- Needed: 300 a year, one at each wing root inside a drone's body. It holds the sockets into which the wing's leads are plugged by hand, with the cover off.
- Datum: y aft from the nose, z up from the wing chord.
- The panel stands lengthwise with its inner face 136 mm from the centreline. Its front meets a bulkhead whose rear face is at y 394, with a slot at z -3 for a tab 12 mm high and 3 mm thick.
- Below its outer face the hull's inside falls from z -28 at y 449 to z -31 at y 394.
- Sockets: one keyed, 17 × 8 mm, and two coaxial, 5.8 mm across. All face outboard.
- The leads come through the wing root at y 422 to 446, z -10 to 4. The root's rib is 28 mm outboard of the panel.
- A hand pushes with about 30 N.
- Both sides take the same part, though only one uses both coaxial sockets.

This is a small wall with three holes, so I cut it by laser from 3 mm plywood.

It stands on the hull and is bonded along that edge, with a tab into the bulkhead. A 30 N push at socket height acts 27 mm above the hull. Over the 55 mm length that bends the plate with 30 × 27 / 82 = 10 MPa, even without the tab's help.

All sockets sit in one row at z -3, level with the opening in the wing root. The keyed socket is at y 410 and the coaxial ones at y 429 and 441. That leaves 6 mm of wood between the two round holes and 7 mm to the keyed one. Holes are 0.2 mm over size for bonding.

The top stops at z 8, so fingers can reach over it to the plugs. The side without a second coaxial socket leaves that hole empty.

CAD program (CadQuery, mm):

```python
"""Plug panel, drawn flat: x here is the brief's y (aft), y is its z (up), and z runs through the thickness."""

import math
import cadquery as cq

PLY, SLOT_PLAY, GLUE = 3, 0.2, 0.1
THICK, EDGE = 0.11, 2
REFLEX = 0.16
REFLEX_AT = 0.6
PLUG_X, PLUG_END, PLUG_TOP, PLUG_TENON = 136, 449, 8, 12
PLUG_Y = 410
PLUG_Z = -3
PLUG_W = 17
PLUG_H = 8
AERIAL_PORT, GNSS_PORT, COAX_D = (441, PLUG_Z), (429, PLUG_Z), 5.8  # y and z of the coax plugs
CUFF_GAP = 0.7
CUFF_BLEND = (148, 174)
DROOP, DROOP_Y = 20, 160
BODY_PLAN = [(0, 1, 664), (20, 5, 653), (40, 15, 635), (60, 31, 620), (80, 52, 608), (100, 77, 599), (120, 104, 591), (140, 128, 585), (160, 149, 579), (176, 160, 576), (200, 161, 576)]
WAIST_Y, HIP_Y, NECK_RUN = 430, 520, 35
DOME = [(0, 265, 85, 72, 54, 29, 26), (20, 265, 84.7, 71.5, 53, 30, 23), (40, 265, 83.7, 70, 50, 28, 11), (60, 265, 81.8, 68, 47, 23, 5), (80, 265, 78.6, 64, 43, 20, 4),
        (100, 268, 74, 59, 37, 16, 3), (120, 272, 68, 51, 28, 12, 3), (140, 278, 58, 40, 19, 9, 2), (160, 285, 40, 25, 12, 7, 2), (200, 290, 28, 19, 9, 6, 2)]
BELLY_Z = 51
BELLY = [(0, 205, BELLY_Z, BELLY_Z, 43, 27, 26), (20, 205, BELLY_Z, BELLY_Z, 43, 28, 23), (40, 205, BELLY_Z, BELLY_Z, 42, 26, 11), (60, 205, BELLY_Z, BELLY_Z, 40, 21, 5), (80, 205, BELLY_Z, BELLY_Z, 36, 18, 4),
         (100, 220, 49, 47, 30, 14, 3), (120, 240, 43, 39, 23, 11, 3), (140, 260, 34, 29, 16, 9, 2), (160, 280, 24, 19, 11, 7, 2), (200, 290, 19, 15, 9, 6, 2)]
MAIN_Y = 391


def fair(rows, at):
    """The row between the given ones, on curves that pass through them and never overshoot."""
    k = min(max(sum(r[0] <= at for r in rows) - 1, 0), len(rows) - 2)
    step = rows[k + 1][0] - rows[k][0]
    t = (at - rows[k][0]) / step

    def slope(i, c):
        p, q = ((rows[j + 1][c] - rows[j][c]) / (rows[j + 1][0] - rows[j][0]) for j in (max(i - 1, 0), min(i, len(rows) - 2)))
        return 2 * p * q / (p + q) if p * q > 0 else 0

    return [(1 + 2 * t) * (1 - t) ** 2 * rows[k][c] + t * t * (3 - 2 * t) * rows[k + 1][c] + step * t * (1 - t) * ((1 - t) * slope(k, c) - t * slope(k + 1, c))
            for c in range(1, len(rows[0]))]


def spread(first, last, count):
    return [first + (last - first) * k / (count - 1) for k in range(count)]


def quarter(run, length):
    """Height of a quarter ellipse of that length, from 0 to 1."""
    return math.sqrt(max(1 - (1 - min(run / length, 1)) ** 2, 0))


def foil_z(u, side, chord):
    """Height of the upper (1) or lower (-1) surface at the fraction u of the chord: NACA thickness on a reflexed camber line."""
    half = 5 * THICK * (0.2969 * math.sqrt(u) - 0.126 * u - 0.3516 * u**2 + 0.2843 * u**3 - 0.1036 * u**4)
    return chord * (REFLEX * u * (1 - u) * (REFLEX_AT - u) + side * half) + side * EDGE / 2 * math.sqrt(u)


def across(rows, x):
    return fair([(-rows[1][0], *rows[1][1:]), *rows], abs(x))


def rim_z(y):
    """The seam between cover and hull droops toward the nose."""
    return -DROOP * max(1 - y / DROOP_Y, 0)


def shell_z(x, y, side):
    """Inside of the cover (1) or hull (-1): the pod, which blends into a cuff round the wing's root."""
    lead, trail = across(BODY_PLAN, x)
    crest_y, crest, waist, hip, neck, edge = across(DOME if side > 0 else BELLY, x)
    y = min(max(y, lead), trail)
    roof = fair([(0, crest), (crest_y, crest), (WAIST_Y, waist), (HIP_Y, hip), (trail - NECK_RUN, neck), (trail, edge)], y)[0]
    rim = side * rim_z(lead)
    pod = rim + (roof - rim) * quarter(y - lead, crest_y - lead)
    cuff = side * foil_z((y - lead) / (trail - lead), side, trail - lead) + CUFF_GAP * quarter(y - lead, 10)
    t = min(max((abs(x) - CUFF_BLEND[0]) / (CUFF_BLEND[1] - CUFF_BLEND[0]), 0), 1)
    return side * (pod + (cuff - pod) * t * t * (3 - 2 * t)) * quarter(trail - y, 2 + 0.7 * edge)


def lining(side, x, y, dx=0, dy=0, gap=2 * GLUE):
    """Height of a frame's edge that lies in the shell, for a frame dx or dy thick."""
    return side * (min(side * shell_z(x, y, side), side * shell_z(x + dx, y + dy, side)) - gap)


def lengthwise_outline(x, first, last, count):
    places = [first + (last - first) * (1 - math.cos(turn)) / 2 for turn in spread(0, math.pi, count)]
    upper, lower = ([(y, lining(side, x, y, dx=PLY)) for y in places] for side in (1, -1))
    return cq.Workplane("XY").spline(lower).lineTo(*upper[-1]).spline(upper[::-1]).close()


panel = (
    lengthwise_outline(PLUG_X, MAIN_Y + PLY, PLUG_END, 5)
    .extrude(PLY)
    .cut(cq.Workplane("XY").moveTo(MAIN_Y, PLUG_TOP).rect(100, 60, centered=False).extrude(PLY))
    .union(cq.Workplane("XY").moveTo(MAIN_Y + PLY / 2, PLUG_Z).rect(PLY, PLUG_TENON).extrude(PLY))
    .cut(cq.Workplane("XY").moveTo(PLUG_Y, PLUG_Z).rect(PLUG_W + SLOT_PLAY, PLUG_H + SLOT_PLAY).extrude(PLY))
    .cut(cq.Workplane("XY").pushPoints([GNSS_PORT, AERIAL_PORT]).circle((COAX_D + 2 * GLUE) / 2).extrude(PLY))
)

result = panel
```
